We need 400 shafts a year for the front hinge of a lift table, where two scissor arms turn 48 degrees under the deck at every lift. Measured from the middle, each side has deck lugs with 25 mm holes at 142 to 157 mm and 254 to 269 mm, and between them an arm at 235 to 250 mm that runs on a PTFE-lined bush of 25 mm bore and presses with 2.6 kN. The shaft has to go in from the side through a 32 mm hole in the deck's skirt, come out again for service, and stay put in a dry workshop.

One shaft right across keeps both hinges in line and slides in through the skirt. Between its two lugs, each arm bends it by 2.6 kN x 93 x 19 / 112 = 41 N·m, or 27 MPa at 25 mm diameter. The bush and the lugs settle the diameter, not strength.

The lining wants a smooth, hard mate, so I take 42CrMo4 bar in the tempered state it is sold in, grind it to 24.91 mm and have it hard chromed. The chrome is ground to 24.95 mm, which leaves it 0.02 mm thick, and it also keeps rust off in a dry workshop. Zinc plate would do that too, but it is soft, and the arms would rub it off into the lining and wear the bushes early.

A circlip at each end holds it, which needs no thread and comes off with pliers. The grooves are standard for a 25 mm shaft, 23.9 mm across the floor and 1.3 mm wide. They start 1.3 mm outside the outer lugs, for a 1 mm shim ring and 0.3 mm of end play. The ends run on to 274 mm from the middle, a length of 548 mm, so there is solid steel behind each groove. Chamfers of 0.5 mm lead the shaft into the bushes.

The part in OpenSCAD (millimetres):

```openscad
// Upper shaft.

$fn = 96;

PIN_D = 25;
PIN_PLAY = 0.05;  // the shaft's 24.95 is measured over its hard chrome
GROOVES = [[25, 23.9, 1.3], [30, 28.6, 1.6], [35, 33, 1.6]];  // shaft, then floor and width for DIN 471 circlips
PIN_END = 5;
SHIM_T = 1;  // DIN 988 shim rings under the circlips; their thickness sets the end play
END_PLAY = 0.3;
SIDE_GAP = 4;
PIN_EDGE = 0.5;
ARM_T = 15;
OUTER_Y = 235;  // inner faces of the arms
TABLE_LUG_Y = OUTER_Y + ARM_T + SIDE_GAP;
CLIP_GAP = SHIM_T + END_PLAY;
eps = 0.01;

module groove(z, floor, width) {
    translate([0, 0, z])
        difference() {
            cylinder(r = floor, h = width);
            translate([0, 0, -eps])
                cylinder(d = floor, h = width + 2 * eps);
        }
}

module chamfered_pin(d, length, edge) {
    hull() {
        cylinder(d = d, h = length - 2 * edge, center = true);
        cylinder(d = d - 2 * edge, h = length, center = true);
    }
}

grip = TABLE_LUG_Y + ARM_T;
d = PIN_D;

clip = [for (g = GROOVES) if (g[0] == d) g][0];
floor = clip[1];
width = clip[2];

difference() {
    chamfered_pin(d - PIN_PLAY, 2 * (grip + PIN_END), PIN_EDGE);
    groove(grip + CLIP_GAP, floor, width);
    groove(-grip - CLIP_GAP - width, floor, width);
}
```
